Please design the spine, the long member of a research car's centre frame. Two lie side by side, 120 mm apart, and join the front and rear axle modules.

Datum: the middle of the wheelbase, x to the rear, on the spine's top face.
- Each module sits on top. Its screws go into upright threaded bosses, 19.05 mm round and as long as the spine is deep, at x = ±526, ±560, ±640 and ±674.
- An upright 8 mm dowel at x = ±600 locates each module.
- A nose tray lies on top at the front, with M6 screws at x = -785 and -745.
- Cross members meet its sides at x = -260, -48 and 180.
- A light cable trough hangs under it from x = -310 to 310.

Load: the axles stand at x = ±600, with 1.8 kN a spine between them, doubled over bumps. Room: 29 mm outboard of the centreline and 56 mm below the top face. It sees dry floors and some road dirt. We need 20 a year.

The spine is a beam over the 1,200 mm between the axles. With all 3.6 kN at mid-span the moment is 3,600 x 1.2/4 = 1,080 N m. Square steel tube of 50.8 x 2 mm has a section modulus of 6,110 mm³, so it sees 177 MPa against a yield of 235. It fits the room, and its flat sides take the cross members without notching.

It is sawn to 1,510 mm, from x = -800 to 710, and drilled in a jig, because the hole pattern sets the wheelbase. The eight 19.05 mm holes pass through both walls, so each boss can be welded top and bottom and its screw cannot crush the tube. The dowel holes are reamed through both walls too, which holds the dowel upright.

The nose carries little, so its two 9 mm holes go through the top wall only and take rivet nuts. The tube is powder coated with its frame.

CAD program (FreeCAD, mm):

```python
"""Spine. z is the brief's x, to the rear, and y is up; the origin lies on the tube's axis, 25.4 mm below the top face."""

import FreeCAD as App
import Part
from FreeCAD import Vector

DOWN = Vector(0, -1, 0)
SIDES = (1, -1)
RIVET_HOLE, RIVET_SINK = 9, 10
WHEELBASE = 1200
MODULE_BOLT_X = (-74, -40, 40, 74)
MODULE_DOWEL = (8, 55)
SPINE = 50.8
SPINE_WALL = 2
SPINE_FROM = -800
SPINE_TO = 710
FRAME_NUT_D = 19.05
NOSE_BOLT_X = (-785, -745)


def block(length, width, z0, z1, r):
    box = Part.makeBox(length, width, z1 - z0, Vector(-length / 2, -width / 2, z0))
    corners = [e for e in box.Edges if e.BoundBox.ZLength > (z1 - z0) / 2]
    return box.makeFillet(r, corners)


def square_tube(size, wall, start, end):
    """Along z."""
    outer = block(size, size, start, end, wall + 0.5)
    inner = block(size - 2 * wall, size - 2 * wall, start, end, 0.5)
    return outer.cut(inner)


def holes(spots, way, d, depth):
    return [Part.makeCylinder(d / 2, depth, Vector(*spot), way) for spot in spots]


def rivet_holes(spots, way):
    sink = (RIVET_SINK - RIVET_HOLE) / 2
    countersinks = [Part.makeCone(RIVET_SINK / 2, RIVET_HOLE / 2, sink, Vector(*spot), way) for spot in spots]
    return holes(spots, way, RIVET_HOLE, 6) + countersinks


SPINE_NUT_X = [s * WHEELBASE / 2 + x for s in (-1, 1) for x in MODULE_BOLT_X]
SPINE_TUBE = (SPINE, SPINE_WALL, SPINE_FROM, SPINE_TO)
SPINE_HOLES = holes([(0, SPINE / 2, x) for x in SPINE_NUT_X], DOWN, FRAME_NUT_D, SPINE + 2) + rivet_holes([(0, SPINE / 2, x) for x in NOSE_BOLT_X], DOWN)
SPINE_DOWEL_HOLES = holes([(0, SPINE / 2, s * WHEELBASE / 2) for s in SIDES], DOWN, MODULE_DOWEL[0], SPINE + 3)


def make_spine():
    return square_tube(*SPINE_TUBE).cut(SPINE_HOLES + SPINE_DOWEL_HOLES)


result = make_spine()
Part.show(result)
```
